The cap joins an outrunner motor's magnet ring to its shaft and propeller; 8,000 are needed a year. Heights are from the motor's foot. It is pressed onto a 5.535 mm shaft seat, down to a 7.5 mm collar at 16 mm, and the propeller's 13 mm hub is clamped on its top at 20 mm. A steel ring, 26 mm bore and 28 mm outside, hangs below it from 15 mm down. Fourteen magnets, 4.4 mm wide and 1.8 mm thick, are bonded evenly round the ring's bore with their tops at 12.5 mm, and need locating. The fixed windings reach 13.9 mm up, at up to 9.8 mm radius, and need cooling air. The cap passes 0.1 N m and 9 N, and spins at 21,000 rpm, or 34,000 without a propeller.

Speed asks for a light cap that runs true, so I turn it from aluminium 7075-T6 and cut the hub bore and the ring's spigot in one chucking. The bore is 5.5 mm, a press on the shaft. The spigot is 26.03 mm across and 2.5 mm long, a light press in the ring, which is also bonded.

Below the spigot, fourteen short teeth reach 1.2 mm down between the magnets. Their gaps are 4.45 mm, so each magnet finds its place without a jig, and the teeth lead the ring on.

The ceiling at 16 mm clears the windings by 2.1 mm. Six vents between 7.2 and 11.4 mm radius let air through and leave spokes 2.4 mm wide. Each spoke passes only 100 / 7.2 / 6 = 2.3 N of drive. The top slopes from the rim up to a flat 13 mm seat for the propeller. Twelve small notches are milled round the rim.

The model, in CadQuery:

```python
"""Bell cap."""

from math import asin, cos, pi, sin
import cadquery as cq

LEAD_IN = 0.3
BELL_D, RING_BORE, RING_Z, RING_H = 28, 26, 5.5, 9.5
POLES = 14
MAGNET_W = 4.4
CAP_Z, SPIGOT_H, SPIGOT_D, CAP_BORE, CAP_CEILING = RING_Z + RING_H, 2.5, RING_BORE + 0.03, 23.6, 16  # the ring is pressed on, wet with retaining compound
COMB_H, COMB_D, COMB_GAP = 1.2, RING_BORE - 0.1, MAGNET_W + 0.05  # teeth under the spigot lead the ring on and space the magnets
CAP_RIM_Z, CAP_STEP, MOTOR_H, PROP_SEAT_D = 17.5, 0.5, 20, 13
VENTS, VENT_IN, VENT_OUT, SPOKE_W = 6, 7.2, 11.4, 2.4
NOTCHES, NOTCH_W, NOTCH_AT, NOTCH_Z = 12, 2, 13.3, 16.3
HUB_BORE = 5.5


def turned(profile):
    """A solid of revolution about z from (diameter, z) corners."""
    return cq.Workplane("XZ").polyline([(d / 2, z) for d, z in profile]).close().revolve(360, (0, 0, 0), (0, 1, 0))


def cap_vent():
    """One of the windows between the cap's spokes, about +x."""
    a_in, a_out = [pi / VENTS - asin(SPOKE_W / 2 / r) for r in (VENT_IN, VENT_OUT)]
    x_in, y_in = VENT_IN * cos(a_in), VENT_IN * sin(a_in)
    x_out, y_out = VENT_OUT * cos(a_out), VENT_OUT * sin(a_out)
    return (
        cq.Workplane("XY", origin=(0, 0, CAP_CEILING))
        .moveTo(x_in, -y_in)
        .lineTo(x_out, -y_out)
        .threePointArc((VENT_OUT, 0), (x_out, y_out))
        .lineTo(x_in, y_in)
        .threePointArc((VENT_IN, 0), (x_in, -y_in))
        .close()
        .extrude(MOTOR_H)
    )


c, root, tips = LEAD_IN, CAP_Z - SPIGOT_H, CAP_Z - SPIGOT_H - COMB_H
blank = turned([(CAP_BORE, tips), (COMB_D - 2 * c, tips), (COMB_D, tips + c), (COMB_D, root - c), (SPIGOT_D, root), (SPIGOT_D, CAP_Z), (BELL_D, CAP_Z),
                (BELL_D, CAP_RIM_Z - CAP_STEP), (BELL_D - 2 * CAP_STEP, CAP_RIM_Z), (PROP_SEAT_D + 2 * CAP_STEP, MOTOR_H - CAP_STEP), (PROP_SEAT_D, MOTOR_H), (HUB_BORE, MOTOR_H),
                (HUB_BORE, CAP_CEILING + c), (HUB_BORE + 2 * c, CAP_CEILING), (CAP_BORE, CAP_CEILING)])
vent = cap_vent()
notches = (
    cq.Workplane("XY", origin=(0, 0, NOTCH_Z))
    .polarArray(BELL_D / 2, 180 / NOTCHES, 360, NOTCHES)
    .slot2D(BELL_D - 2 * NOTCH_AT + NOTCH_W, NOTCH_W)
    .extrude(MOTOR_H)
)
gaps = (
    cq.Workplane("XY", origin=(0, 0, tips))
    .polarArray(RING_BORE / 2, 0, 360, POLES)
    .rect(2 * (BELL_D - RING_BORE), COMB_GAP)
    .extrude(COMB_H)
)

cap = blank
for i in range(VENTS):
    cap = cap.cut(vent.rotate((0, 0, 0), (0, 0, 1), i * 360 / VENTS))
cap = cap.cut(notches).cut(gaps)

result = cap
```
